Base of a ball-screw slide that carries a robot; 60 a year.

Datum: motor end, centre line, deck top, in mm.
- Deck: M8 threads at x 27, 197, 397, 552, y ±54.
- Two rails, 23 wide, 570 long, at y ±85, undersides at 40; M6 every 60 from x 45. They must lie parallel.
- Screw axis at 57. Its supports are 60 wide and 25 from foot to axis; M6 at x 55, 68 and 559, y ±23.
- Motor bracket on the end face: M6 at y ±20, 12 up.
- Two stop blocks, 38 x 20, at y 46, x 47 to 85 and 499 to 537; M6 at x 53, 64, 520, 531. The motor can push 2.1 kN against them.
- Sensors: M3 at x 106, 217, 450, y −53, on a face at 43.

Rails, screw and stops all have to agree, so one block carries them and their faces are milled in one set-up. It is 6061-T6 flat bar, 570 x 200 x 43 mm.

The rails sit at 40 mm against shoulders 3 mm high at y ±73.5. Pushed against these, they are parallel without a dial gauge. Between them a channel 70 mm wide goes down to 32 mm. It puts the 25 mm supports at the right height, with 5 mm to spare on each side, and still leaves 32 mm of metal for the M6 threads.

Each stop block lies in a cross groove cut down to 40 mm and backs on its end wall. The 2.1 kN then go into a 3 mm step, not into the two screws as shear.

The eight M8 screws sit in counterbores 15 mm deep. The bracket's threads are cut in the end face.

CAD program (CadQuery, mm):

```python
"""Bed. The motor end is at x = -177, so the brief's x is the program's plus 177; y = 0 is the centre line and z = 0 the deck's top."""

import cadquery as cq

PITCH = {3: 0.5, 4: 0.7, 5: 0.8, 6: 1, 8: 1.25, 10: 1.5, 12: 1, 16: 2, 22: 1, 24: 1, 40: 1.5}
CLEAR = {3: 3.4, 4: 4.5, 5: 5.5, 6: 6.6, 8: 9, 10: 11}
CBORE = {3: 6.5, 4: 8, 5: 10, 6: 11, 8: 15, 10: 20}
FRAME_Z1 = 605
DECK_T = 20
DECK_Z = FRAME_Z1 + DECK_T
STROKE, OVERRUN = (-145, 155), 20  # beyond the working stroke the carriage has room to brake
TRAVEL = (STROKE[0] - OVERRUN, STROKE[1] + OVERRUN)
BED_X0, BED_X1, BED_W, BED_T, BED_SHOULDER, CHANNEL_W, CHANNEL_Z = -177, 393, 200, 40, 3, 70, 32
BED_X = (BED_X0 + BED_X1) / 2
BED_SCREWS = [(x, y) for x in (-150, 20, 220, 375) for y in (-54, 54)]
BED_SINK = 15
RAIL_Y = 85
RAIL_W = 23
RAIL_PITCH = 60
RAIL_SCREWS = [(BED_X + RAIL_PITCH * k, y) for y in (-RAIL_Y, RAIL_Y) for k in range(-4, 5)]
SUPPORT_H, SUPPORT_HOLES = 25, 46  # BK12 and BF12
SCREW_Z = DECK_Z + CHANNEL_Z + SUPPORT_H
SCREW_X0 = -103
SCREW_X1 = 372
FIXED_L = 25
FIXED_ROWS = (6, 19)
FLOATING_ROWS = (10,)
SUPPORT_SCREWS = [(x + row, j * SUPPORT_HOLES / 2) for x, rows in ((SCREW_X0 - FIXED_L, FIXED_ROWS), (SCREW_X1, FLOATING_ROWS)) for row in rows for j in (-1, 1)]
NUT_X = 90
NUT_BLOCK_L = 40
MOUNT_SCREW_Y = 20
BUFFER_Y = 46
BUFFER_L = 17
STOP_BLOCK = (38, 20, 30)
STOP_FACES = (NUT_X + TRAVEL[0] - BUFFER_L, NUT_X + NUT_BLOCK_L + TRAVEL[1] + BUFFER_L)
STOP_HOLES = (21, 32)
STOP_GROOVES = [(STOP_FACES[0] - STOP_BLOCK[0], STOP_FACES[0] + 0.5), (STOP_FACES[1] - 0.5, STOP_FACES[1] + STOP_BLOCK[0])]  # each block backs on its groove's wall
STOP_SCREWS = [(STOP_FACES[0] - x, BUFFER_Y) for x in STOP_HOLES] + [(STOP_FACES[1] + x, BUFFER_Y) for x in STOP_HOLES]
SENSOR_FACE, SENSOR_PAST = 14, 2  # from its screw to its face; the nut block's wing trips it so far past the stroke
SENSORS = [(x - SENSOR_FACE, -53) for x in (NUT_X + STROKE[0] - SENSOR_PAST, 54, NUT_X + NUT_BLOCK_L + STROKE[1] + SENSOR_PAST)]  # limit, home, limit


def tap_drill(m):
    return round((m - PITCH[m]) * 10 + 0.01) / 10


def drill_depth(m, thread):
    return thread + 2 * PITCH[m] + 0.5


def tapped(workplane, points, m, thread):
    """Blind tapped holes, each from its place down its -z."""
    core, deep = tap_drill(m), drill_depth(m, thread)
    hole = (
        cq.Workplane("XZ")
        .polyline([(0, 0), (m / 2, 0), (m / 2, -thread), (core / 2, -thread), (core / 2, -deep), (0, -deep - 0.3 * core)])
        .close()
        .revolve(360, (0, 0, 0), (0, 1, 0))
        .val()
    )
    return workplane.pushPoints(points).eachpoint(lambda place: hole.moved(place), True)


def level(z):
    return cq.Workplane("XY", origin=(0, 0, z))


BED_H = BED_T + BED_SHOULDER
SHOULDER_Y = RAIL_Y - RAIL_W / 2
MOUNT_HOLES = [(y, DECK_Z + 12 - SCREW_Z) for y in (-MOUNT_SCREW_Y, MOUNT_SCREW_Y)]
MOUNT_SEAT = cq.Plane(origin=(BED_X0, 0, SCREW_Z - DECK_Z), xDir=(0, -1, 0), normal=(-1, 0, 0))

bed = (
    cq.Workplane("YZ", origin=(BED_X0, 0, 0))
    .polyline([
        (-BED_W / 2, 0),
        (BED_W / 2, 0),
        (BED_W / 2, BED_T),
        (SHOULDER_Y, BED_T),  # its shoulders align the rails
        (SHOULDER_Y, BED_H),
        (CHANNEL_W / 2, BED_H),
        (CHANNEL_W / 2, CHANNEL_Z),
        (-CHANNEL_W / 2, CHANNEL_Z),
        (-CHANNEL_W / 2, BED_H),
        (-SHOULDER_Y, BED_H),
        (-SHOULDER_Y, BED_T),
        (-BED_W / 2, BED_T),
    ])
    .close()
    .extrude(BED_X1 - BED_X0)
)
for x0, x1 in STOP_GROOVES:
    bed = bed.cut(cq.Workplane("XY", origin=(x0, 0, BED_T)).box(x1 - x0, BED_W / 2, BED_SHOULDER, centered=False))
bed = bed.copyWorkplane(level(BED_H)).pushPoints(BED_SCREWS).cboreHole(CLEAR[8], CBORE[8], BED_SINK)
bed = (
    bed.cut(tapped(cq.Workplane(MOUNT_SEAT), MOUNT_HOLES, 6, 15))
    .cut(tapped(level(BED_T), RAIL_SCREWS, 6, 14))
    .cut(tapped(level(CHANNEL_Z), SUPPORT_SCREWS, 6, 14))
    .cut(tapped(level(BED_T), STOP_SCREWS, 6, 14))
    .cut(tapped(level(BED_H), SENSORS, 3, 8))
)

result = bed
```
